- Purpose: keep a robot's safety rope from pressing or catching its emergency stop button, while a hand can still hit the button.
- Datum: the button's axis, on the flat rear wall.
- Button: collar 29.5 mm across; head 30 mm across, its top 39 mm off the wall.
- Wall: flat for 23 mm above and below the axis. Two M4 studs stand 10 mm out, 23 mm to each side.
- Rope: tied to an eye 100 mm to one side and 11 mm lower, the middle of its ring 23 mm off the wall. It can swing across the button with 600 N and turn by about 20° over the guard, which presses 600 × 0.342 = 205 N toward the wall.
- Outdoors, wet, in sun.
- One per robot, 300 a year.

The rope comes from the side and the hand from behind or above. A channel answers both: two cheeks carry the rope over the button, and the top and bottom stay open.

It is folded from 3 mm 5052. The cheeks stand 43 mm off the wall, 4 mm above the button. They are 72 mm apart inside, which leaves 21 mm for fingers on each side of the head. The base has a 31 mm hole round the collar and two 4.5 mm holes for the studs.

The rope's 205 N runs down the cheeks as compression. Its turn also pulls a cheek sideways with 600 × (1 − cos 20°) = 36 N, and rubbing at a friction of 0.3 adds 62 N. Together they bend it with 98 N, about 64 MPa at its foot, a third of the yield strength of 5052-H32. A rope that hooked a cheek squarely with 600 N would bend it, so the free corners have an 8 mm radius and tumbling rounds the edges. Powder coating protects it outdoors.

The model, in build123d:

```python
"""Stop guard. A channel, open above and below for the hand. The wall is at z = 0, z runs out along the button's axis, and y is up."""

from build123d import *

CLEAR = {3: 3.4, 4: 4.5, 5: 5.5, 6: 6.6, 8: 9, 10: 11}  # clearance holes, ISO 273
GUARD_W, GUARD_H, GUARD_DEEP = 78, 44, 43  # two cheeks stand 4 over the stop button and carry the safety rope past it
GUARD_T, GUARD_R, GUARD_CORNER = 3, 4, 8
GUARD_HOLE, GUARD_STUD_SPAN = 31, 46


def rounded(corners, plane=Plane.XY):
    """A polygon of corners (x, y); a third number rounds that corner."""
    with BuildSketch(plane) as outline:
        with BuildLine():
            Polyline(*[c[:2] for c in corners], close=True)
        make_face()
        for x, y, *r in corners:
            if r:
                fillet(outline.vertices().sort_by_distance((x, y, 0))[0], r[0])
    return outline.sketch


def folded(line, t, r, plane, lining=0):
    """The section of a sheet that is folded along a middle line, with a lining on its left."""
    points = [Vector(*p) for p in line]
    ways = [(b - a).normalized() for a, b in zip(points, points[1:])]
    faces = []
    for s, more in ((1, lining), (-1, 0)):
        corners = []
        for p, a, b in zip(points, ways[:1] + ways, ways + ways[-1:]):
            q = p + Vector(-a.Y - b.Y, a.X + b.X) * (s * (t / 2 + more) / (1 + a.dot(b)))
            turn = s * a.cross(b).Z
            corners.append((q.X, q.Y) if abs(turn) < 1e-9 else (q.X, q.Y, max(r - more, 0.5) if turn > 0 else r + t + more))
        faces += corners[::s]
    return rounded(faces, plane)


GUARD_LINE = [(s * (GUARD_W - GUARD_T) / 2, z) for s in (-1, 1) for z in (GUARD_T / 2, GUARD_DEEP)[::s]]

with BuildPart() as guard:
    extrude(folded(GUARD_LINE, GUARD_T, GUARD_R, Plane.XZ), GUARD_H / 2, both=True)
    fillet(guard.edges().filter_by(Axis.X).group_by(Axis.Z)[-1], GUARD_CORNER)
    Hole(GUARD_HOLE / 2)
    with GridLocations(GUARD_STUD_SPAN, 1, 2, 1):
        Hole(CLEAR[4] / 2)

result = guard.part
```
